Under the hub of a quadcopter, this piece holds four arm roots, each 26 mm wide and set at 45 degrees, up against the deck above. From the hub's centre, M5 bolts with 11.5 mm heads pass at (±47.4, ±42.4) and pull 3,500 N each, M3 screws pass at (±37.5, ±22.5) and (±10, ±26), and the 5.7 mm heads of four more screws at (±15.25, ±15.25), seated above this piece, must stay within reach of a key and be removable from below. In flight each root presses down with about 200 N near its inner M3 screw; the piece faces open ground, and 600 are needed a year.

The plate has to spread bolt force and tie four roots together, so it is one X of 3 mm carbon-epoxy sheet with plies in all directions, because the arms load it along both diagonals. It is routed, since everything in it is a flat outline or a through hole.

Each lobe is as wide as an arm, 26 mm, and runs 19.5 mm past its bolt to support the root on both sides of it. The outer corners are cut off by 5 mm. The whole measures about 134 x 124 mm.

Bolt holes are 5.3 mm. Under an 11.5 mm head that leaves 82 mm² of laminate, so 3,500 N presses with 43 MPa. The M3 holes are 3.2 mm. Four 6.5 mm holes let the 5.7 mm screw heads pass, so those screws come out without opening the clamp.

The part in FreeCAD (millimetres):

```python
"""Clamp plate. The X under the arm roots."""

import math
import FreeCAD as App
import Part
from FreeCAD import Vector

CLAMP_T = 3
M3_CLEAR = 3.2
M5_CLEAR = 5.3
ACCESS_D = 6.5  # passes the head of a stack screw
PLATE_CORNER_R = 1.25
ARM_ANGLE = 45
ARM_START = 5  # where an arm's centre line crosses the body's
ARM_W = 26
FLARE_AT = 56  # along the arm: arm and plates widen from here to the waist
BOLT_AT = 60
ARM_COS, ARM_SIN = math.cos(math.radians(ARM_ANGLE)), math.sin(math.radians(ARM_ANGLE))
WAIST = (2.5, 34)  # between the two arms of one side
CROTCH = (29.5, 4.5)  # between the two arms of one end
MIDDLE_POST = (37.5, 22.5)
WAIST_SCREW = (10, 26)
STACK_PITCH = 30.5  # the 30.5 x 30.5 M3 board standard
CLAMP_LOBE_END, CLAMP_LOBE_CHAMFER = 79.5, 5


def on_arm(along, across=0):
    """The plan point of a place on the rear right arm; across is positive toward the waist."""
    return (ARM_START + along * ARM_COS - across * ARM_SIN, along * ARM_SIN + across * ARM_COS)


def pair(point):
    """Left and right."""
    return [(point[0], -point[1]), point]


def four(point):
    """Front left, front right, rear left, rear right."""
    return pair((-point[0], point[1])) + pair(point)


def fore(points):
    """The same run of an outline on the nose side."""
    return [(-x, y) for x, y in reversed(points)]


def left(points):
    """The same run of an outline on the left side."""
    return [(x, -y) for x, y in reversed(points)]


def holes(points, diameter):
    return [Part.makeCylinder(diameter / 2, CLAMP_T + 2, Vector(x, y, -1)) for x, y in points]


BOLT = on_arm(BOLT_AT)
FLARE = on_arm(FLARE_AT, ARM_W / 2)
STACK = (STACK_PITCH / 2, STACK_PITCH / 2)

side, end, cut = ARM_W / 2, CLAMP_LOBE_END, CLAMP_LOBE_CHAMFER
lobe = [WAIST, FLARE, on_arm(end - cut, side), on_arm(end, side - cut), on_arm(end, cut - side), on_arm(end - cut, -side), CROTCH]
half = fore(lobe) + lobe
outline = [Vector(x, y, 0) for x, y in half + left(half)]

plate = Part.Face(Part.makePolygon(outline + outline[:1])).extrude(Vector(0, 0, CLAMP_T))
corners = [e for e in plate.Edges if e.BoundBox.ZLength > CLAMP_T / 2]
plate = plate.makeFillet(PLATE_CORNER_R, corners)

plate = plate.cut(
    holes(four(BOLT), M5_CLEAR)
    + holes(four(MIDDLE_POST) + four(WAIST_SCREW), M3_CLEAR)
    + holes(four(STACK), ACCESS_D)
)

result = plate
Part.show(result)
```
